Joins a yarn winder's spool to its spindle. The spool snaps on by hand and comes off with a firm pull.

- Datum: z = 0 at the front of the spool's rear ring, z forward.
- Spindle: steel, end ø5.6 and knurled, from a shoulder at z = −4.6 to its tip at z = 7.4.
- Bearing behind the seat: face at z = −6.5, with a washer ø12, bore ø6.4 and 1.6 mm thick before it. The seat's rear end runs on the washer with 0.3 mm end play.
- Spool ring: bore ø40, z −2 to 0, with four evenly spaced notches 2.6 mm wide, ring ø43 outside.
- Spool tube: inside ø34.7 at z = 0, narrowing 1° a side, closed in beyond z = 80.
- Groove in the tube: 0.5 mm deep; its rear shoulder is at z = 12.5, its front ramp ends at z = 16.
- Torque: 550 N·mm when yarn snags.
- Knock: 50 N sideways on the spool at z = 81.
- Quantity: 50,000 a year.

Springy fingers and a lasting press fit in one piece point to acetal, moulded in a two-plate tool.

- **Spindle:** the bore is 5.52 mm over its inner 8 mm, a 0.08 mm press on the knurl, and opens slightly toward the mouth. The spindle's tip meets the bore's floor, which sets the position.
- **Snap:** two fingers, 7 mm wide at the root and 2 mm thick, end in 0.5 mm barbs. They bend in 0.45 mm as the spool passes, a strain of 1.5 × 2 × 0.45/13² = 0.8%. The barbs' rear flanks slope, so a pull releases them.
- **Windows:** openings in the disc under the barbs let the mould form them without slides.
- **Torque:** four keys 2.35 mm wide enter the notches; chamfered front edges help them find the way.
- **Knock:** crossed fins, 2 mm thick at the disc and 1.1 mm at their tips, support the tube up to z = 50. The stress at the fingers' roots is still to be tested.

The part in CadQuery (millimetres):

```python
"""Spool seat."""

import cadquery as cq
from math import radians, tan

wall = 2.4
root_r = 0.6
draft, shut_draft = 1, 3  # degrees, on walls and where the mould shuts on itself
play, end_play, snug, grip = 0.25, 0.3, 0.05, 0.08  # running play, end play, resting and press fits
edge_break = 0.3
hub_d = 9.6
washer_t = 1.6
web = 2
lead_in = 0.8
flange_x = -46.5
tube_d = 39.5
ring_d = 43
ring_bore = 40
keys = 4
key_w = 2.6
barb_z, barb, barb_window = 13, 0.5, 1.4
finger_l, finger_w, finger_t, finger_lean, finger_angle = 16, 7, 2, 0.3, 16
fin_l = 50
spindle_d = 6
seat_d = 5.6
seat_l = 12
grip_l = 8
bearing = (-40, -28)
shoulder_x = bearing[0] - washer_t - end_play
slope, fine = tan(radians(draft)), tan(radians(draft / 2))  # the spindle's bore opens at half the draft


def turned(points):
    """A round piece about z, from its (radius, z) profile."""
    return cq.Workplane("XZ").polyline(points).close().revolve(360, (0, 0, 0), (0, 1, 0))


def spun(piece, angle):
    """The piece turned about z."""
    return piece.rotate((0, 0, 0), (0, 0, 1), angle)


def tube_bore(z):
    """The spool's inside radius at z."""
    return tube_d / 2 - wall - z * slope


def finger_band():
    """The width of the seat's two fingers."""
    band = (
        cq.Workplane("XY", origin=(0, 0, -web))
        .rect(ring_d, finger_w)
        .extrude(web + finger_l, taper=shut_draft)
    )
    return spun(band, finger_angle)


def finger_windows():
    """Openings through which the mould forms the seat's barbs"""
    r = tube_bore(barb_z)
    return turned([
        (r - 2 * barb, -web), (r + barb_window, -web), (r + barb, barb_z), (r - 2 * barb, barb_z),
    ]).intersect(finger_band())


r, hub_z = tube_bore(barb_z) - snug, flange_x - shoulder_x
root = r - finger_lean

# snap into the spool
fingers = turned([
    (root - finger_t, -web), (root, -web), (r, barb_z - barb / 2), (r + barb, barb_z), (r + barb, barb_z + barb),
    (root, finger_l), (r - finger_t, finger_l),
]).intersect(finger_band())

# centre the tube and take its side load
fin = cq.Workplane("XY").rect(tube_d, web).extrude(fin_l, taper=draft / 2)
fin_r = tube_d / 2 - wall - play / 2
fins = (
    spun(fin, finger_angle + 45)
    .union(spun(fin, finger_angle + 135))
    .intersect(turned([(0, 0), (fin_r, 0), (fin_r - fin_l * slope, fin_l), (0, fin_l)]))
)

# its pointed edge finds the slot in the spool's ring
key = (
    cq.Workplane("XY")
    .box(ring_d + 2 * play, key_w - play, web)
    .translate((0, 0, -web / 2))
    .edges("|X and >Z")
    .chamfer(lead_in)
)

seat = cq.Workplane("XY", origin=(0, 0, -web)).circle(ring_bore / 2 - play).extrude(web)
for i in range(keys // 2):
    seat = seat.union(spun(key, i * 360 / keys))
seat = seat.cut(finger_windows()).union(fingers)

# the hub; it is pressed on until the spindle's tip meets the floor of its bore
hub = turned([
    (0, hub_z),
    (hub_d / 2, hub_z),
    (hub_d / 2 + (root_r - web - hub_z) * slope, root_r - web),
    (hub_d / 2 + (fin_l + root_r) * slope, -root_r),
    (hub_d / 2, fin_l),
    (0, fin_l),
])
seat = (
    seat.union(hub)
    .edges(cq.selectors.BoxSelector((-hub_d, -hub_d, -web - 0.1), (hub_d, hub_d, 0.1), boundingbox=True))
    .fillet(root_r)
    .union(fins)
)

grip_r = (seat_d - grip) / 2
floor_z = hub_z + seat_l
bore = turned([
    (0, hub_z),
    (seat_d / 2 + edge_break, hub_z),
    (seat_d / 2, hub_z + edge_break),
    (grip_r + (seat_l - grip_l - edge_break) * fine, hub_z + edge_break),
    (grip_r, floor_z - grip_l),
    (grip_r, floor_z),
    (seat_d / 4, floor_z),
    (seat_d / 4, floor_z + web),
    (spindle_d / 2, floor_z + web),
    (spindle_d / 2 + (fin_l - floor_z - web) * slope, fin_l),
    (0, fin_l),
])

result = seat.cut(bore)
```
